- Fixed half of a gate hinge on a cargo basket; two of them hold each hinge bolt.
- Datum: the bolt's axis; x outward from the basket, z up.
- Bolt: M8. It clamps a 12 mm sleeve between the two lugs, and the gate turns on the sleeve.
- The basket's end rail is 25 mm square tube, its outer face at x = -16 mm, from z = 15 to 40 mm.
- The gate's own lugs swing past with 1 mm of side clearance, through more than half a turn.
- Load per lug: 600 N outward at the bolt, when cargo slides against the gate's foot.
- Rain, mud, rough handling.
- 16,000 a year.

The bolt lies below and outside the rail, so the lug is a flat hook: an eye round the bolt, and a body that leans up and back to the rail's face.

It meets the rail from z = 16 to 36 mm, below a rounded corner. That seam is 20 mm long and centred 26 mm above the bolt. With 4 mm of thickness, 600 N x 26 mm gives 59 MPa of bending and 8 MPa of pull, which S235 carries easily. The 4 mm also give the clamped sleeve a firm seat.

The lug is welded to the rail only along the side that faces away from the gate's lug. A bead on the other side would fill the 1 mm gap and keep the gate from closing. With a 2 mm throat, this one bead sees 117 MPa of bending and 15 MPa of pull, which S235 also carries.

The eye has a 13 mm radius round a 9 mm hole, leaving 8.5 mm of metal. The hole only clears the M8 bolt and is smaller than the 12 mm sleeve, so the sleeve's ends bear on the lug and the gate stays free when the nut is tight.

The shape is flat, so it is laser cut and tumbled, and the same piece serves either side of the hinge.

The model, in FreeCAD:

```python
"""Sill lug, drawn flat about the bolt's axis: x outward, y up (the brief's z), z along the bolt."""

import math
import FreeCAD as App
import Part
from FreeCAD import Vector

BASKET_TUBE = (25, 25, 1.5)
CLEAR = {3: 3.4, 4: 4.5, 5: 5.5, 6: 6.6, 8: 9, 10: 11, 12: 13}  # clearance holes
SILL_Z = 522.5
TUBE = BASKET_TUBE[0]
SILL_LOW, SILL_TOP = SILL_Z - TUBE / 2, SILL_Z + TUBE / 2
LUG_T = 4
LUG_R = 13
HINGE_OUT = 16
HINGE_Z = 495


def lug(corners, radius, hole, t):
    """A flat eye about the origin whose body reaches through the corners."""
    points = [Vector(x, y, -t / 2) for x, y in [(radius, 0), *corners, (-radius, 0)]]
    bottom = Vector(0, -math.copysign(radius, corners[0][1]), -t / 2)
    sides = Part.makePolygon(points)
    arc = Part.Arc(points[-1], bottom, points[0]).toShape()
    outline = Part.Wire(sides.Edges + [arc])
    body = Part.Face(outline).extrude(Vector(0, 0, t))
    upright = [e for e in body.Edges
               if e.BoundBox.ZLength > t / 2 and abs(e.CenterOfMass.y) > radius]
    body = body.makeFillet(t / 2, upright)
    return body.cut(Part.makeCylinder(hole / 2, t + 2, Vector(0, 0, -t / 2 - 1)))


low, high = SILL_LOW - HINGE_Z + 1, SILL_TOP - HINGE_Z - 2

result = lug([(LUG_R, LUG_R + 1), (-6, high), (-HINGE_OUT, high), (-HINGE_OUT, low)], LUG_R, CLEAR[8], LUG_T)
Part.show(result)
```
